A belt pulley at the end of a linear axis turns between two cheeks 27.6 mm apart and needs a guard over its open side. From the pulley's axis, the belt's outside runs at 13.1 mm radius and its upper run leaves level toward the beam. The seat is a face 4 mm outward of the axis with four M3 threads, 18 mm to either side, 15.5 mm above and 17.5 mm below the axis. In front of the cheeks only strips 7 mm high are free there, along the top and bottom edges of a housing 45 mm wide that spans from 21 mm below to 19 mm above the axis; between the strips the cheeks run on to 24 mm outward of it. The guard may reach 27 mm outward, carries no load beyond a knock, and comes off for belt service; 800 are needed a year.

The guard has to slip between the cheeks and come off easily, so it locates on their inner faces: 27.4 mm wide, with 0.1 mm at each side. Four ears, 3 mm thick, reach out into the free strips and take the M3 screws.

It is milled from 6061-T6 bar. At 800 a year with no load to speak of, bar and one main set-up avoid a casting tool. The hollow is cut right across with 8.5 mm corner radii, so a stout cutter can reach it, and the cheeks close its sides. It clears the belt by 1.4 mm at the tip.

The belt would touch the hollow's roof near the seat, so a relief 4 mm deep is cut there. Outside, two 45° slopes lead to a flat tip 24 mm from the axis. Three grooves, 4 mm wide and about 2 mm deep, leave ribs between them, with about 3 mm of wall at the thinnest place.

The model, in CadQuery:

```python
"""Housing cap. A ribbed guard over the pulley. It slides in between the body's cheeks, which locate it, and is screwed down by four ears.

X runs outward from the beam's end, Y across it, Z up from the housing's underside: the pulley's axis lies at x = 26, z = 21.
"""

import cadquery as cq

CLEARANCE = {3: 3.4, 4: 4.5, 5: 5.5}
PROFILE_W = 45
PULLEY_L = 27
AXIS_Z = 21
HOUSING_L, HOUSING_W, HOUSING_H, HOUSING_R = 50, PROFILE_W, 40, 2
SPLIT_X = 30  # the nose cap seats here, between the body's cheeks
PULLEY_PLAY = 0.3  # at each cheek, so that the pulley slides in between them
ROOM_W = PULLEY_L + 2 * PULLEY_PLAY
ROOM_D = 28
WINDOW_W, WINDOW_H, WINDOW_R = 24, 6, 2.2  # the belt's openings in the housing; the relief continues the upper one
WINDOW_ZS = [AXIS_Z + side * (ROOM_D - WINDOW_H) / 2 for side in (-1, 1)]
CAP_SEAT_X = 33
CAP_NOTCH = 7
CAP_SCREWS = [(y, z) for z in (CAP_NOTCH / 2, HOUSING_H - CAP_NOTCH / 2) for y in (-18, 18)]
CAP_PLAY, CAP_HOLLOW_X, CAP_HOLLOW_R, CAP_RELIEF = 0.1, 40.5, 8.5, 4
CAP_W, CAP_HOLLOW_H = ROOM_W - 2 * CAP_PLAY, HOUSING_H - 2 * (CAP_NOTCH - CAP_PLAY)
NOSE_H, NOSE_R = 14, 3
RIB_GROOVE_W = 4
RIB_GROOVE_DEPTH = 2
RIB_GROOVE_YS = (-8, 0, 8)


def housing_section():
    return (
        cq.Workplane("YZ")
        .rect(HOUSING_W, HOUSING_H, centered=(True, False))
        .extrude(HOUSING_L + 1)
        .edges("|X and >Z")
        .fillet(HOUSING_R)
    )


def nose_outline(sunk=0, start=SPLIT_X):
    """The nose seen from the side, as (x, z): two 45 degree slopes to a flat tip. With sunk, the floor of its grooves."""
    low, high = AXIS_Z - NOSE_H / 2, AXIS_Z + NOSE_H / 2
    return [(start, sunk), (HOUSING_L - low - sunk, sunk), (HOUSING_L, low + sunk), (HOUSING_L, high - sunk),
            (HOUSING_L - (HOUSING_H - high) - sunk, HOUSING_H - sunk), (start, HOUSING_H - sunk)]


def housing_outside(start):
    """The outer shape that body and cap share, from x = start to the tip."""
    return (
        cq.Workplane("XZ")
        .polyline(nose_outline(start=start))
        .close()
        .extrude(HOUSING_W / 2, both=True)
        .edges("|Y")
        .edges("not <X")
        .fillet(NOSE_R)
        .intersect(housing_section())
    )


cap = housing_outside(SPLIT_X)

# Grooves between the ribs
groove_floor = (
    cq.Workplane("XZ")
    .polyline(nose_outline(RIB_GROOVE_DEPTH))
    .close()
    .extrude(HOUSING_W / 2, both=True)
)
grooves = (
    cq.Workplane("XY")
    .pushPoints([(SPLIT_X, y) for y in RIB_GROOVE_YS])
    .box(HOUSING_L - SPLIT_X, RIB_GROOVE_W, HOUSING_H, centered=(False, True, False))
    .cut(groove_floor)
)
cap = cap.cut(grooves)

# Both flanks are cut back to the ears
flanks = (
    cq.Workplane("XY")
    .pushPoints([(CAP_SEAT_X, side * (CAP_W + HOUSING_W) / 2) for side in (-1, 1)])
    .box(HOUSING_L, HOUSING_W, HOUSING_H, centered=(False, True, False))
)
cap = (
    cap.cut(flanks)
    .copyWorkplane(cq.Workplane("YZ", origin=(CAP_SEAT_X, 0, 0)))
    .pushPoints(CAP_SCREWS)
    .hole(CLEARANCE[3])
)

# Hollow for the pulley, and a relief over the belt
hollow = (
    cq.Workplane("XZ", origin=(SPLIT_X, 0, HOUSING_H / 2))
    .rect(2 * (CAP_HOLLOW_X - SPLIT_X), CAP_HOLLOW_H)
    .extrude(HOUSING_W, both=True)
    .edges("|Y")
    .fillet(CAP_HOLLOW_R)
)
relief = (
    cq.Workplane("YZ", origin=(SPLIT_X, 0, WINDOW_ZS[1]))
    .rect(WINDOW_W, WINDOW_H)
    .extrude(CAP_RELIEF)
    .edges("|X")
    .fillet(WINDOW_R)
)

result = cap.cut(hollow).cut(relief)
```
